A gauge's cover needs one label for its markings, handled indoors and read next to screwdriver settings. The cover is a half hexagon: a flat roof 30 mm above the seam and 41.6 mm wide between its sharp corners, sides leaning 26.8° from upright, 5.5 mm corner radii, and raised rims 58.9 mm apart at each end. From the roof's centre (X along the housing), the label must leave free an 11 × 20.5 mm connector window at X −6.2, jack screws with 4.75 mm hexagons at Y ±12.5 beside it, 4 mm lamp holes at X −19.3, Y 11.5 and −5, and 4.8 mm holes at X −19.3, Y 5 and −11.5. The front slope, towards −Y, has 4.6 mm holes at X −23.7 and −16.9, 19.5 and 16 mm up from the seam's sharp corner. The cover must come off without cutting the label. Yearly need: 3,000.

One piece of self-adhesive polyester film, 0.2 mm thick, goes over the roof and down both slopes, so that all markings keep their places to each other. It is cut flat and laid round the corners.

It is 58.3 mm wide, which leaves at least 0.3 mm to each rim for laying it by hand. It ends 3.5 mm up each slope from the seam, so the cover lifts off freely, and its corners are rounded to 2 mm, since sharp ones peel.

Most openings repeat those of the cover. The jack screws are the exception: their hexagons measure 5.5 mm over the corners and must bear on metal, so the slot there is wider than the cover's. It is 6.5 mm wide, since the film may lie 0.3 mm off and the screws have 0.18 mm of play to each side in the cover (5.5 + 2 × 0.3 + 2 × 0.18 = 6.46 mm). A slot of 5.6 mm would leave under 0.1 mm round the corners, so a hexagon could clamp the film. The narrowest web, between a lamp hole and its neighbour, is 2.1 mm, enough to stay whole when the film is lifted from its backing.

The model, in CadQuery:

```python
"""Label. The origin is level with the seam, 30 mm below the roof's centre; Z points up."""

import cadquery as cq
from math import atan2, cos, degrees, radians, sin

LENGTH, HEIGHT = 69.9, 62.9
CORNER_Y, FLAT_Y, CORNER_R = 37.6, 21.7, 7  # the hexagon over the rims
RIM_W = 5.5
RIM_H = 1.45
WALL = 1.6
ROOF = HEIGHT / 2 - RIM_H
WAIST = LENGTH - 2 * RIM_W
SLOPE = degrees(atan2(CORNER_Y - FLAT_Y, HEIGHT / 2))
LAMP_X, LAMP_YS, LAMP_HOLE = -19.3, (11.5, -5), 4
TRIP_YS, TRIP_HOLE = (5, -11.5), 4.8
ZERO, SPAN, TRIM_HOLE = (-23.7, 19.5), (-16.9, 16), 4.6  # x, and the way up the front slope
LABEL_T = 0.2
LABEL_W = WAIST - 0.6
LABEL_END = 3.5
LABEL_R = 2
PLUG_X = -6.2
JACK_PITCH = 25
WINDOW_W = 11
WINDOW_L = 20.5
WINDOW_R = 2
JACK_RELIEF = 6.5  # clears the jack screws' hexagons, even with the film 0.3 off
FRONT = cq.Plane(
    origin=(0, RIM_H / cos(radians(SLOPE)) - CORNER_Y, 0),
    xDir=(1, 0, 0),
    normal=(0, -cos(radians(SLOPE)), sin(radians(SLOPE))),
)


def prism(inset, length):
    """The upper half of the hexagon, inset from the rims."""
    return (
        cq.Workplane("YZ")
        .polyline([
            (CORNER_Y, 0), (FLAT_Y, HEIGHT / 2), (-FLAT_Y, HEIGHT / 2),
            (-CORNER_Y, 0), (-FLAT_Y, -HEIGHT / 2), (FLAT_Y, -HEIGHT / 2),
        ])
        .close()
        .offset2D(-inset)
        .extrude(length / 2, both=True)
        .edges("|X")
        .fillet(CORNER_R - inset)
        .intersect(
            cq.Workplane("XY").box(2 * LENGTH, 4 * CORNER_Y, HEIGHT, centered=(True, True, False))
        )
    )


def roof_openings(jack_slot):
    roof = cq.Workplane("XY", origin=(0, 0, ROOF))
    window = (
        roof.center(PLUG_X, 0)
        .rect(WINDOW_W, WINDOW_L)
        .extrude(1, both=True)
        .edges("|Z")
        .fillet(WINDOW_R)
    )
    jacks = (
        roof.center(PLUG_X, 0)
        .slot2D(JACK_PITCH + jack_slot, jack_slot, 90)
        .extrude(1, both=True)
    )
    lamps = (
        roof.pushPoints([(LAMP_X, y) for y in LAMP_YS])
        .circle(LAMP_HOLE / 2)
        .extrude(1, both=True)
    )
    trips = (
        roof.pushPoints([(LAMP_X, y) for y in TRIP_YS])
        .circle(TRIP_HOLE / 2)
        .extrude(1, both=True)
    )
    return window.union(jacks).union(lamps).union(trips)


label = prism(RIM_H - LABEL_T, LABEL_W).cut(prism(RIM_H, LENGTH))

outline = (
    cq.Sketch()
    .push([(0, LABEL_END + HEIGHT / 2)])
    .rect(LABEL_W, HEIGHT)
    .reset()
    .vertices()
    .fillet(LABEL_R)
)
end = (
    cq.Workplane(FRONT)
    .rect(LENGTH, 2 * (LABEL_END + LABEL_R))
    .extrude(WALL, both=True)
    .cut(cq.Workplane(FRONT).placeSketch(outline).extrude(2 * WALL, both=True))
)
label = label.cut(end).cut(end.rotate((0, 0, 0), (0, 0, 1), 180))

trims = (
    cq.Workplane(FRONT)
    .pushPoints([ZERO, SPAN])
    .circle(TRIM_HOLE / 2)
    .extrude(1, both=True)
)
label = label.cut(roof_openings(JACK_RELIEF)).cut(trims)

result = label
```
